Design the adjusting screw for the rear stop of a hand-pushed slide. It runs in an M8 x 1.25 thread, 24 mm long, at the front of a block 40 mm deep, and must travel 89 mm forward and 20 mm back from its middle setting. In front it carries a cap with an M8 hole, tapped 12 mm and drilled 14 mm deep at 6.8 mm diameter; behind, a 4 mm thin nut and a knob with 12 mm of M8 thread. Cap and nut stop it against the block at the ends of travel. It pushes with 50 N, and someone may lean on the knob with 50 N sideways, up to 145 mm behind the thread when the screw is wound right back. Yearly need: five.

Adding up the neighbours gives the length: 14 mm in the cap, 20 mm bare, 40 mm in the block, 89 mm bare, 4 mm of nut and 12 mm in the knob, 179 mm in all.

The push of 50 N is nothing for M8; the sideways lean decides the steel. It bends the thread with 50 x 145 = 7,250 N mm, and on a 6.5 mm core that is about 270 MPa. Mild steel with a yield of 235 MPa would begin to yield, so I turn the screw from 42CrMo4 bar bought quenched and tempered. It needs no heat treatment afterwards.

The front end is a plain point, 6 mm across and 4 mm long. It passes the cap's untapped end and bottoms there, so the cap seats on a turned face and not on the end of its thread. Chamfers of 0.8 mm start the thread at both ends. Zinc plating keeps off rust.

The model, in FreeCAD:

```python
"""Feed screw."""

import FreeCAD as App
import Part
from FreeCAD import Vector

FRAME_L = 810
BEAM_W = 40
INNER_Y = FRAME_L / 2 - BEAM_W
FEED_D = 8
FEED_IN, FEED_OUT = 89, 20  # bare screw behind the block and in front of it
FEED_CAP_L = 18
FEED_CAP_DRILL = 14
DOG_D, DOG_L = 6, 4  # the screw's point bottoms in the cap
KNOB_TAP = 12
THIN_NUT_H = 4  # ISO 4035, M8
FEED_CAP_Y = INNER_Y - FEED_OUT - FEED_CAP_L
FEED_Y = FEED_CAP_Y + FEED_CAP_L - FEED_CAP_DRILL
KNOB_Y = FRAME_L / 2 + FEED_IN + THIN_NUT_H
FEED_L = KNOB_Y + KNOB_TAP - FEED_Y
EDGE = 0.5
THREAD_LEAD = 0.8

screw = Part.makeCylinder(FEED_D / 2, FEED_L - DOG_L, Vector(0, 0, DOG_L))  # M8
screw = screw.makeChamfer(THREAD_LEAD, [e for e in screw.Edges if isinstance(e.Curve, Part.Circle)])

dog = Part.makeCylinder(DOG_D / 2, DOG_L)
dog = dog.makeChamfer(EDGE, [e for e in dog.Edges if e.CenterOfMass.z < DOG_L / 4])

result = screw.fuse(dog).removeSplitter()
Part.show(result)
```
